Each track wheel of a small robot turns on a 35 mm sleeve, and this part carries the sleeve's bearings in the side frame.

Measure z outwards from the frame's inner face. The frame is 6 mm thick with a 52 mm bore and six M4 threads on a 62 mm circle. Two ball bearings, 35 x 47 x 7, start at z = 0 and z = 29. A 38 x 47 x 6 lip seal starts at z = 38. Nothing may stand inside z = 0.

The wheel's hollow leaves 124 mm diameter from z = 13, and a turning flange starts at z = 47. Four M5 screw tips on a 50 mm circle stand out of that flange, to z = 46, and turn with it. Peak belt load is 550 N, radially at z = 48.5. A sideways knock on an arm further out can put a 54 N m tilting moment on the sleeve instead. Grit and splashes reach the outer end. We use 80 a year.

With the belt load outboard of both bearings, the outer one carries 550 x 45 / 29 = 853 N and the inner one 303 N. The knock puts up to 54 / 0.029 = 1,860 N on each. Their seats must be in line, so both belong in one turned part. I choose 6061 bar, anodised, with the flange holes drilled on the mill.

A 51.96 mm spigot, 6 mm long, centres it in the frame. The 70 mm flange, 5 mm thick, seats on the frame's outer face and is wide enough for the six M4 heads. The barrel is 52 mm outside, which leaves the heads 1.5 mm of room.

The seats are bored to 46.98 mm for a press fit. Between them the bore drops to 44.5 mm, so each outer ring stops on a 1.2 mm shoulder. The outer seat runs on for the seal. The whole part is 45 mm long and ends 2 mm short of the turning flange and 1 mm short of its screw tips.

CAD program (build123d, mm):

```python
"""Bearing housing."""

import math
from build123d import *

def polar(radius, degrees, about=(0, 0)):
    return about[0] + radius * math.cos(math.radians(degrees)), about[1] + radius * math.sin(math.radians(degrees))


def on_circle(diameter, count, first=0, about=(0, 0)):
    return [polar(diameter / 2, first + k * 360 / count, about) for k in range(count)]


CLEAR = {1.6: 1.9, 3: 3.4, 4: 4.5, 5: 5.5, 10: 10.5}
LEAD_IN = 0.5  # chamfer into a fit
FRAME_T = 6
BEARING_D = 47
BEARING_W = 7
HOUSING_SPIGOT = 52
HOUSING_FLANGE_T = 5
HOUSING_SCREWS = on_circle(62, 6)
HOUSING_OUT = [(HOUSING_SPIGOT - 0.04, FRAME_T), (70, HOUSING_FLANGE_T), (52, 34)]  # (diameter, length) along the axis
HOUSING_SEAT = BEARING_D - 0.02  # N7, for aluminium
HOUSING_IN = [(HOUSING_SEAT, BEARING_W), (44.5, 22), (HOUSING_SEAT, 16)]
DOWN = (Align.CENTER, Align.CENTER, Align.MAX)


def flank(steps, inside=False, edge=LEAD_IN):
    """(radius, z) points along a row of (diameter, length) steps, with a lead-in on each corner that stands out; grooves stay sharp."""
    way, points, z = (-1 if inside else 1), [], 0
    for k, (d, length) in enumerate(steps):
        breaks = []
        for n in (k - 1, k + 1):
            rise = way * (d - steps[n][0]) / 2 if 0 <= n < len(steps) else math.inf
            groove = 0 < n < len(steps) - 1 and steps[n][0] < min(steps[n - 1][0], steps[n + 1][0]) and not inside
            breaks.append(0 if rise <= 0 or groove else min(edge, rise / 2, length / 3))
        a, b = breaks
        points += [(d / 2 - way * a, z), (d / 2, z + a)][not a:] + [(d / 2, z + length - b), (d / 2 - way * b, z + length)][:2 if b else 1]
        z += length
    return points


def section(points):
    with BuildSketch(Plane.XZ) as sketch:
        with BuildLine():
            Polyline(*points, close=True)
        make_face()
    return Plane.XZ * sketch.sketch_local


def stepped(outer, inner=None, edge=LEAD_IN):
    """Half section of a turned piece."""
    out = flank(outer, edge=edge)
    return section(out + (flank(inner, True, edge)[::-1] if inner else [(0, out[-1][1]), (0, 0)]))


def facing(way, *points):
    """Places whose z axis points out of a face."""
    return [Location(Plane(origin=p, z_dir=way)) for p in points]


def level(z, points, way=1):
    return facing((0, 0, way), *[(x, y, z) for x, y in points])


def hole(d, depth):
    Cylinder(d / 2, depth, align=DOWN, mode=Mode.SUBTRACT)


with BuildPart() as housing:
    revolve(stepped(HOUSING_OUT, HOUSING_IN), Axis.Z)
    with Locations(*level(FRAME_T + HOUSING_FLANGE_T, HOUSING_SCREWS)):
        hole(CLEAR[4], HOUSING_FLANGE_T)

result = housing.part
```
